Design the floor of a quadcopter frame, 3,000 a year. The datum is the frame's centre, x forward, y left, in mm.

Four arms, 16.5 wide, lie on it at 45 degrees and meet at the centre. Their outer M3 screws come from above at (±30, ±30) and must pull against this part. Their inner ones pass up through it at (±15.25, ±15.25).

Eight M3 posts, 5 across, stand on it, screwed from below: (68, ±13.5), (31, ±12.5), (-31.5, ±15), (-61.5, ±13.5). Two upright camera plates each put a square-cornered tab, 7 x 1.5, into it at (57, ±14.75). A video transmitter at the rear has holes 20 apart across the frame.

A hand may push 100 N up or down on an arm, 141.5 from the centre. Propellers sweep circles of radius 76.2 about (±100, ±100); stay 10 clear.

One flat piece carries everything, so it is routed from 2 mm carbon-epoxy sheet, about 138 mm long. The sheet's weave must run along the ears, at 45 degrees to the plate's length: only along its fibres does it bear 500 MPa in bending.

Four ears run 52 mm out under the arms, as wide as the arms. Holes of 4.2 mm take press nuts from below, so the outer screws draw them in. With 100 N down on an arm, all contact at the ear's end and the root held at the inner screw, the ear carries 394 N and reaches about 460 MPa of 500, so it needs a load test. A 21 mm radius fills the waist between the ears and keeps the plate 40.7 mm wide there.

The body is 34.4 mm wide, which keeps its front corners 12 mm from the propellers. The holes for the nose and tail posts leave 1.9 mm to the edge.

Tab slots are 7.15 x 1.7 mm with relieved ends, because a round cutter can't make the square corners that the tabs need.

CAD program (CadQuery, mm):

```python
"""Bottom plate. The long plate under the arms: it carries the standoffs, and its four ears hold the outer press nuts."""

from math import sqrt
import cadquery as cq

PLATE_T = 2
STACK_SQUARE = 30.5  # flight controller standard: M3 on 30.5 x 30.5
ARM_SCREW_SQUARE = 60
POSTS = {"nose": (68, 13.5), "front": (31, 12.5), "rear": (-31.5, 15), "tail": (-61.5, 13.5)}  # left one of each pair
M3_CLEAR = 3.2
NUT_HOLE_D = 4.2
ARM_W = 16.5
BODY_HALF_W = 17.2
CORNER_R, FORK_HALF_W = 3.5, 9.8
TAIL_X, NOSE_X = POSTS["tail"][0] - CORNER_R, POSTS["nose"][0] + CORNER_R
EAR_END, EAR_R = 52, 5  # under the arms
WAIST_R, ARMPIT_R = 21, 5.5
BOTTOM_TAIL = [(-62, 0, 0), (-62, 3, 2.5), (-67, 4, 0.5), (-64, 7, 4), (TAIL_X, 11, 5)]  # x, y, corner radius
BOTTOM_NOSE = [(NOSE_X, FORK_HALF_W, 3), (63, 8, 3), (63, 0, 0)]
BOTTOM_WINDOW_X, BOTTOM_WINDOW = 44.5, (17, 14)
BOTTOM_DIAMOND = [(-59, 0, 1), (-48.5, 5, 2), (-38, 0, 1)]
LEAD_HOLE_X, LEAD_HOLE_D = -24.5, 10
BAY_HOLE_D, BAY_HOLE_SPAN = 3, 20
REAR_BAY_X, REAR_BAY_PITCH, FRONT_BAY_X = -46, 6.5, 46
WINDOW_R = 2
CAMERA_T = 1.5
CAMERA_BAY = 28  # full-size FPV camera, 28 over its M2 side mounts; 19 and 22 cameras fit in their own 28 bracket
TAB_L, SLOT_RELIEF_W = 7, 1
TAB_END_PLAY, TAB_SIDE_PLAY = 0.15, 0.2  # along the slot, between routed faces; across it, on the sheet's thickness
TAB_SLOT_L, TAB_SLOT_W = TAB_L + TAB_END_PLAY, CAMERA_T + TAB_SIDE_PLAY
BOTTOM_TAB_X = 57


def square(side, x=0):
    """The four corners of a square about a point on the centre line."""
    return [(x + i * side / 2, j * side / 2) for i in (1, -1) for j in (1, -1)]


def pairs(*points):
    """Each point and its mirror image across the centre line."""
    return [(x, side * y) for x, y in points for side in (1, -1)]


CAMERA_Y = (CAMERA_BAY + CAMERA_T) / 2
POST_XY = pairs(*POSTS.values())
BOTTOM_TAB_XY = pairs((BOTTOM_TAB_X, CAMERA_Y))


def both_sides(half):
    """A left half that starts and ends on the centre line, closed by its mirror image."""
    corners = half + [(x, -y, r) for x, y, r in reversed(half) if y]
    return [(x, y, r) for x, y, r in corners if y or r]


def corner(wire, x, y):
    """The wire's vertex nearest to a point."""
    return min(wire.Vertices(), key=lambda v: (v.Center() - cq.Vector(x, y, 0)).Length)


def rounded(corners):
    """A polygon of (x, y, radius) corners."""
    wire = cq.Wire.makePolygon([cq.Vector(x, y, 0) for x, y, _ in corners], close=True)
    for x, y, r in corners:
        if r:
            wire = wire.fillet2D(r, [corner(wire, x, y)])
    return wire


crotch = ARM_W / sqrt(2)  # where the edges of two neighbouring arms meet
end, half = EAR_END / sqrt(2), crotch / 2
ear = [(crotch + BODY_HALF_W, BODY_HALF_W, ARMPIT_R), (end + half, end - half, EAR_R), (end - half, end + half, EAR_R)]
edge = [
    *BOTTOM_TAIL, (TAIL_X, BODY_HALF_W, CORNER_R),
    *[(-x, y, r) for x, y, r in ear], (0, crotch, WAIST_R), *reversed(ear),
    (NOSE_X, BODY_HALF_W, CORNER_R), *BOTTOM_NOSE,
]
plate = cq.Workplane("XY").add(rounded(both_sides(edge))).toPending().extrude(PLATE_T)

# screw holes
rear_bay = [(REAR_BAY_X + i * REAR_BAY_PITCH, BAY_HOLE_SPAN / 2) for i in (-1, 0, 1)]
plate = (
    plate
    .pushPoints(POST_XY + square(STACK_SQUARE)).circle(M3_CLEAR / 2).cutBlind(PLATE_T)
    .pushPoints(square(ARM_SCREW_SQUARE)).circle(NUT_HOLE_D / 2).cutBlind(PLATE_T)
    .pushPoints(pairs(*rear_bay, (FRONT_BAY_X, BAY_HOLE_SPAN / 2))).circle(BAY_HOLE_D / 2).cutBlind(PLATE_T)
)

# openings
diamond = cq.Workplane("XY").add(rounded(both_sides(BOTTOM_DIAMOND))).toPending().extrude(PLATE_T)
window = (
    cq.Workplane("XY", origin=(BOTTOM_WINDOW_X, 0, 0))
    .rect(*BOTTOM_WINDOW)
    .extrude(PLATE_T)
    .edges("|Z")
    .fillet(WINDOW_R)
)
plate = (
    plate.cut(diamond).cut(window)
    .pushPoints([(LEAD_HOLE_X, 0)]).circle(LEAD_HOLE_D / 2).cutBlind(PLATE_T)
)

# slots for the camera plates' tabs, relieved at both ends so that the tabs' square corners seat
relief_xy = [(x + i * (TAB_SLOT_L - SLOT_RELIEF_W) / 2, y) for x, y in BOTTOM_TAB_XY for i in (1, -1)]
plate = (
    plate
    .pushPoints(BOTTOM_TAB_XY).rect(TAB_SLOT_L, TAB_SLOT_W).cutBlind(PLATE_T)
    .pushPoints(relief_xy).slot2D(TAB_SLOT_W + SLOT_RELIEF_W, SLOT_RELIEF_W, 90).cutBlind(PLATE_T)
)

result = plate
```
